- Body of an RJ45 wall jack: guides the plug, snaps into a keystone panel from behind, comes free by finger, holds the wiring insert, lies on its latch and rear cover under the punch-down tool.
- Datum, mm: x back from face, z up from nose underside, y from centre.
- Panel: nose 14.5 x 16; panel 1.6 thick, rear face x 9.8, upper edge z 19.2.
- Plug: opening 11.9 x 6.8 from z 4; latch slots 6.3 and 4.06 wide; latch faces x 1.6, body to x 7.6, nose 9.9; pull 50 N.
- Board: z 12.8–13.8; y ±5.8 from x 4.5, ±8.85 from x 11.5 to 26.9; tails to z 14.4.
- Springs and holder: y ±4.85, from x 1.3; tips rest on z 8.6.
- Terminal block: clips y 4.45–5.95, z 1.1–2.3, barbs 0.65 down, ending x 5.05; tongue y ±3.5, z 6.2–7.35, from x 10.2.
- Rear cover: arms z 13.9–14.95; barbs y 4.25–4.9, ending x 15.45; pull on the tied cable 20 N.
- 1,000,000 yearly; UL 94 V-0.

One moulding has to be both a precise socket and a spring latch. Injection-moulded ABS V0 does both, with slides from front and rear.

The latch arm is 12 mm wide and 1.15 mm thick at its root, on a post behind the panel. Its hook is 1.05 mm high. Rests stop it after 1.2 mm, at about 9 N and 34 MPa nominal. Hook and fixed rib face the panel at x 8.0, 1.8 mm before the shoulders, so a 1.6 mm panel has 0.2 mm of play.

Two catches share the plug's 50 N: 25 N over 3.2 mm² is 8 MPa in shear. The socket is 11.9 x 6.8 mm at the stop and widens by draft to 12.03 x 6.93 mm at the face.

The rear rooms widen toward the back, so one slide draws out of them. A bar at z 7.4 to 8.6 carries the spring tips and lies over the block's tongue. Floor windows take the clip barbs, and rails under the roof hold the cover's barbs by 0.6 mm. If the two rails alone share the cable's 20 N, each bears 10 N on 0.6 x 0.95 mm, which is 18 MPa.

The part in FreeCAD (millimetres):

```python
"""Housing."""

import math
import FreeCAD as App
import Part
from FreeCAD import Vector

DRAFT = 0.5
LEAN = math.tan(math.radians(DRAFT))
PLAY, ROOM = 0.05, 0.15  # between pieces that bear on each other, and pieces that pass
NOSE_W, NOSE_H, NOSE_R = 14.5, 16, 0.5
WIDTH = 18
WALL = 1.2
SHOULDER_X, FLANGE_END, ROOF_END = 9.8, 11.4, 26.9
FLANGE_X = 10.25  # a flange thick enough to fill
SHOULDER_LOW, SHOULDER_HIGH = 1.2, 14.6
PANEL, PANEL_PLAY = 1.6, 0.2  # the play takes paint, and the tilt as the jack goes in
HOOK_X = SHOULDER_X - PANEL - PANEL_PLAY
LATCH_W, LATCH_TIP, LATCH_ROOT, LATCH_END, LATCH_R = 12, 5.2, 16.35, 17.6, 0.6
LATCH_UNDER = 18
LATCH_TOP = 19.15
HOOK_TOP = 20.2
REST_Y, REST_TOP = (2, 3.2), 16.85
RIB_W, RIB_X = 10, 5.2
LEGEND_W, LEGEND_Z, LEGEND_DEEP = 9, (11.9, 14.7), 0.2
SOCKET_W = 11.9
SOCKET_H = 6.8
SOCKET_Z = 4
SOCKET_TOP = SOCKET_Z + SOCKET_H
NOTCH_W, TAB_W, CATCH_X, CATCH_Z, NOTCH_Z = 6.3, 4.06, 1.6, 2, 1.1
LIP_Z = 0.7  # a lip thick enough to fill
STOP_X = CATCH_X + 6.1
BOARD_Z = 12.8
BOARD_T = 1
BOARD_TOP = BOARD_Z + BOARD_T
ROOF_UNDER = BOARD_TOP + PLAY
TONGUE_HALF = 5.8
TAIL_ROOM = 14.9
TAIL_FRONT = 1.8
TAIL_HALF = 4.2
CHANNEL_HALF = 6.8
HOLDER_HALF = 4.85
COMB_Z = 8.6
TOWER_Z = -1.5
CLIP_Y, CLIP_Z, CLIP_X = (4.45, 5.95), 1.1, 5.05
RAIL_X, RAIL_IN, RAIL_OUT, RAIL_Z = 15.5, 4.3, 5.3, 14
BARB = 0.6
BARB_L = 2
ROWS = (1, -1)


def profile(width, *points):
    """A prism of this width, centred across the part, with this outline in x and z."""
    outline = [Vector(x, -width / 2, z) for x, z in points]
    return Part.Face(Part.makePolygon(outline + outline[:1])).extrude(Vector(0, width, 0))


def recess(width, z0, z1, deep):
    """A block that goes this deep from the front, between these heights."""
    return Part.makeBox(deep, width, z1 - z0, Vector(0, -width / 2, z0))


def drafted(y0, y1, z0, z1, tip, root):
    """A bar along x with these sizes at its tip, that swells by the draft toward its root."""
    y0, y1 = sorted((y0, y1))
    (x0, g0), (x1, g1) = sorted([(tip, 0), (root, abs(root - tip) * LEAN)])
    # A wedge tapers along its own y: turn its x, y, z to z, x, y
    bar = Part.makeWedge(
        z0 - g0, x0, y0 - g0, y0 - g1, z0 - g1,
        z1 + g0, x1, y1 + g0, y1 + g1, z1 + g1,
    )
    return bar.rotated(Vector(0, 0, 0), Vector(1, 1, 1), -120)


def clip_rooms(side):
    """The pocket for a clip of the block, and the window under it for the barb."""
    pocket = drafted(side * (CLIP_Y[0] - 0.1), side * (CLIP_Y[1] + 0.1),
                     CLIP_Z - PLAY, CLIP_Z + WALL + BARB + PLAY, CATCH_X, FLANGE_END)
    length = BARB_L + 2 * ROOM
    width = CLIP_Y[1] - CLIP_Y[0] + 0.2
    window = Part.makeBox(
        length, width, 2 * CLIP_Z,
        Vector(CLIP_X + PLAY - length, side * sum(CLIP_Y) / 2 - width / 2, -CLIP_Z),
    )
    return pocket.fuse(window)


def top(x):
    return NOSE_H + x * LEAN


def ceiling(x):
    return TAIL_ROOM + (x - TAIL_FRONT) * LEAN


# Nose: two drafted slabs that cross, and a quarter of a cone in each corner
grow = FLANGE_X * LEAN
corner_y = NOSE_W / 2 - grow - NOSE_R
upright = profile(
    2 * corner_y,
    (0, 0), (FLANGE_X, -grow), (FLANGE_X, NOSE_H + grow), (0, NOSE_H),
)
outline = [
    Vector(0, -NOSE_W / 2 + grow, NOSE_R), Vector(FLANGE_X, -NOSE_W / 2, NOSE_R),
    Vector(FLANGE_X, NOSE_W / 2, NOSE_R), Vector(0, NOSE_W / 2 - grow, NOSE_R),
]
level = Part.Face(Part.makePolygon(outline + outline[:1])).extrude(Vector(0, 0, NOSE_H - 2 * NOSE_R))
quarter = Part.makeCone(NOSE_R, NOSE_R + grow, FLANGE_X, Vector(0, 0, 0), Vector(0, 0, 1), 90)
quarter = quarter.rotated(Vector(0, 0, 0), Vector(1, 1, 1), 120)  # along x, from +y to +z
corners = []
for i, (y, z) in enumerate([
    (corner_y, NOSE_H - NOSE_R), (-corner_y, NOSE_H - NOSE_R), (-corner_y, NOSE_R), (corner_y, NOSE_R),
]):
    corners.append(quarter.rotated(Vector(0, 0, 0), Vector(1, 0, 0), 90 * i).translated(Vector(0, y, z)))
housing = upright.multiFuse([level] + corners).removeSplitter()
housing = housing.makeFillet(0.3, [e for e in housing.Edges if e.CenterOfMass.x < 0.01])

# Flange with its four shoulders, and the roof over the board
flange = profile(
    WIDTH,
    (SHOULDER_X, -0.1), (FLANGE_END - BOARD_TOP * LEAN, -0.1), (FLANGE_END, ROOF_UNDER), (ROOF_END, ROOF_UNDER),
    (ROOF_END, top(ROOF_END)), (SHOULDER_X, top(SHOULDER_X)),
    (SHOULDER_X, SHOULDER_HIGH), (FLANGE_X, SHOULDER_HIGH), (FLANGE_X, SHOULDER_LOW), (SHOULDER_X, SHOULDER_LOW),
)
flange = flange.makeFillet(0.25, [
    e for e in flange.Edges
    if abs(e.CenterOfMass.y) > WIDTH / 2 - 0.1 and e.CenterOfMass.z > NOSE_H
])
housing = housing.fuse(flange).removeSplitter()

# Panel latch: the arm is thinner than its post, and does most of the bending
tip_under = LATCH_UNDER + (LATCH_ROOT - LATCH_TIP) * LEAN
latch = profile(
    LATCH_W,
    (LATCH_ROOT, NOSE_H), (LATCH_END + 0.03, NOSE_H), (LATCH_END, LATCH_TOP), (HOOK_X, LATCH_TOP), (HOOK_X, HOOK_TOP),
    (HOOK_X - 0.3, HOOK_TOP), (LATCH_TIP, tip_under + 0.7), (LATCH_TIP, tip_under), (LATCH_ROOT, LATCH_UNDER),
)
latch = latch.makeFillet(LATCH_R, [
    e for e in latch.Edges
    if abs(e.CenterOfMass.y) < 0.01 and e.CenterOfMass.x > HOOK_X + 1 and e.CenterOfMass.z > NOSE_H + 1
])
latch = latch.makeFillet(0.25, [
    e for e in latch.Edges
    if abs(e.CenterOfMass.y) < 0.01 and e.CenterOfMass.x < HOOK_X - 0.1
])
housing = housing.fuse(latch).removeSplitter()
housing = housing.makeFillet(LATCH_R, [
    e for e in housing.Edges
    if abs(e.CenterOfMass.y) < 0.01 and abs(e.Length - LATCH_W) < 0.1 and e.CenterOfMass.z < NOSE_H + 1
])

# Two rests under the hook end its travel at 1.2, and take the blow of the punch-down tool off the arm
for side in ROWS:
    housing = housing.fuse(
        drafted(side * REST_Y[0], side * REST_Y[1], NOSE_H - 0.5, REST_TOP, HOOK_X, LATCH_ROOT + 0.1)
    )

# Fixed rib
housing = housing.fuse(
    profile(RIB_W, (RIB_X, 0), (HOOK_X - 0.6, TOWER_Z), (HOOK_X, TOWER_Z), (HOOK_X, 0))
)

# Legend field, socket, and the stepped notch for the plug's latch
housing = housing.cut(recess(LEGEND_W, *LEGEND_Z, LEGEND_DEEP))
housing = housing.cut(drafted(-SOCKET_W / 2, SOCKET_W / 2, SOCKET_Z, SOCKET_TOP, STOP_X, -1))
housing = housing.cut(recess(NOTCH_W, CATCH_Z, SOCKET_Z + 1, CATCH_X))
housing = housing.cut(profile(TAB_W, (0, LIP_Z), (CATCH_X, NOTCH_Z), (CATCH_X, SOCKET_Z), (0, SOCKET_Z)))

# Rooms that open to the rear
for half, z0, z1, floor in [
    (NOTCH_W / 2, NOTCH_Z, COMB_Z - WALL, CATCH_X),  # nose of the plug
    (SOCKET_W / 2 - 0.1, SOCKET_Z, COMB_Z - WALL, STOP_X + WALL),  # behind the plug's stop
    (HOLDER_HALF + ROOM, COMB_Z, BOARD_Z, STOP_X),  # comb
    (HOLDER_HALF + ROOM, SOCKET_TOP, BOARD_Z, WALL),  # springs
    (TONGUE_HALF + ROOM, BOARD_Z - ROOM, BOARD_TOP, WALL),  # board
    (TAIL_HALF, BOARD_Z, TAIL_ROOM, TAIL_FRONT),  # loops and solder tails
]:
    housing = housing.cut(drafted(-half, half, z0, z1, floor, FLANGE_END))
for side in ROWS:
    housing = housing.cut(clip_rooms(side))

# Channel for the solder tails, and two rails that back the board and that the rear cover hooks behind
housing = housing.cut(
    profile(
        2 * CHANNEL_HALF,
        (FLANGE_END, ROOF_UNDER), (ROOF_END, ROOF_UNDER), (ROOF_END, ceiling(ROOF_END)), (FLANGE_END, ceiling(FLANGE_END)),
    )
)
for side in ROWS:
    housing = housing.fuse(
        drafted(side * (RAIL_IN + 0.1), side * RAIL_OUT, RAIL_Z + 0.1, TAIL_ROOM + 0.5, ROOF_END, RAIL_X)
    )

result = housing.removeSplitter()
Part.show(result)
```
